Eleven thin, unsleeved wires coil inside a hollow steel pin at a robot's wrist, and they slide a little each time it turns through ±120°. Line the pin so that they never touch steel. Its bore is 44 mm and 15.5 mm long. At the outer end there is a recess 48 mm across and 1.5 deep, and the lining must finish flush there because the wires cross that face. Beyond the inner end is open space, at least 60 mm across. The coil opens to 39.6 mm at the end of its travel. Fitters should be able to put the lining in by hand from outside, with no glue or screws. There is grease on the wires. Yearly need: 300, too few for a mould.

Acetal slides well against wire insulation, tolerates grease and is springy enough to snap in. At this number it is turned from tube.

The inside is 40 mm, just over the widest coil, which leaves a wall of about 2 mm. The shank is 43.9 mm for an easy fit. At the outer end a 47.8 mm collar, 1.5 thick, fills the recess and stops the sleeve going through. At the inner end a barb of 44.6 mm springs out behind the pin. Pushing it through the 44 mm bore squeezes it by 0.3 mm on a 22 mm radius. The shank between collar and barb is 15.7 mm long, so the barb clears the pin's end by 0.2 mm.

A closed ring couldn't be put in by hand. Its barb would be squeezed by 1.4%, and at acetal's 2800 MPa it would push back with about 1.4 kN all round. On the barb's slope of one in two, with friction of 0.2, that would take a push of about 1.1 kN. So the sleeve has twelve evenly spaced slots, 1 mm wide and sawn 14 mm deep from the tip, with their edges deburred. The barb sits on twelve fingers that bend in by 0.3 mm, and the push is about 90 N. The collar stays whole, and the coiled wires run across the slots, so they don't drop in.

Both inner edges are chamfered, 2 mm at the outer face and 1 mm at the tip, so the wires don't cross a sharp corner.

CAD program (FreeCAD, mm):

```python
"""Wrist sleeve."""

import FreeCAD as App
import Part
from FreeCAD import Vector

LEAD_IN = 0.5


class Bearing:
    def __init__(self, width):
        self.width = width


B6810 = Bearing(7)
FORE_COVER_SEAM = 52
PRONG_NEAR = -46
WRIST_NEAR = PRONG_NEAR + 1.5


class Journal:
    """The hollow pin on the idle side of a fork."""

    def __init__(self, bearing, neck, flange_t, bore, lining):
        self.bearing = bearing
        self.neck = neck  # from the flange to the bearing
        self.flange_t = flange_t
        self.bore = bore
        self.lining = lining  # the wall of its sleeve


WRIST_JOURNAL = Journal(B6810, FORE_COVER_SEAM + WRIST_NEAR, 2.5, 44, 2)


def lathe_piece(profile):
    """A piece revolved from its (radius, z) profile."""
    points = [Vector(r, 0, z) for r, z in profile]
    face = Part.Face(Part.makePolygon(points + points[:1]))
    return face.revolve(Vector(0, 0, 0), Vector(0, 0, 1), 360)


SLEEVE_FLANGE, BARB, BARB_LENGTH = (2, 1.5), 0.3, 2
SLOTS, SLOT_W, SLOT_DEPTH = 12, 1, 14  # sawn from the tip and deburred; the barb sits on the fingers between them, and goes in by hand


def sleeve_shank(j):
    """Its radius, and where it meets the barb and the flange."""
    return j.bore / 2 - 0.05, -j.neck - j.bearing.width - 0.2, j.flange_t - SLEEVE_FLANGE[1]


def sleeve_profile(j):
    """A slippery lining that keeps the leads off the journal's steel; its barb snaps out behind the journal's tip."""
    r, catch, seat_z = sleeve_shank(j)
    barb, inner, rim = j.bore / 2 + BARB, j.bore / 2 - j.lining, j.bore / 2 + SLEEVE_FLANGE[0] - 0.1
    tip = catch - BARB_LENGTH
    return [
        (r - LEAD_IN, tip),
        (barb, catch - 0.3),
        (barb, catch),
        (r, catch),
        (r, seat_z),
        (rim, seat_z),
        (rim, j.flange_t),
        (inner + 2, j.flange_t),
        (inner, j.flange_t - 2),
        (inner, tip + 1),
        (inner + 1, tip),
    ]


def slotted_sleeve(j):
    """The turned sleeve, slotted from its tip; the collar stays whole."""
    tip = sleeve_shank(j)[1] - BARB_LENGTH
    sleeve = lathe_piece(sleeve_profile(j))
    length = 3 * j.lining
    slot = Part.makeBox(length, SLOT_W, SLOT_DEPTH, Vector(j.bore / 2 - length / 2, -SLOT_W / 2, tip))
    slots = [slot.rotated(Vector(0, 0, 0), Vector(0, 0, 1), i * 360 / SLOTS) for i in range(SLOTS)]
    return sleeve.cut(slots)


result = slotted_sleeve(WRIST_JOURNAL)
Part.show(result)
```
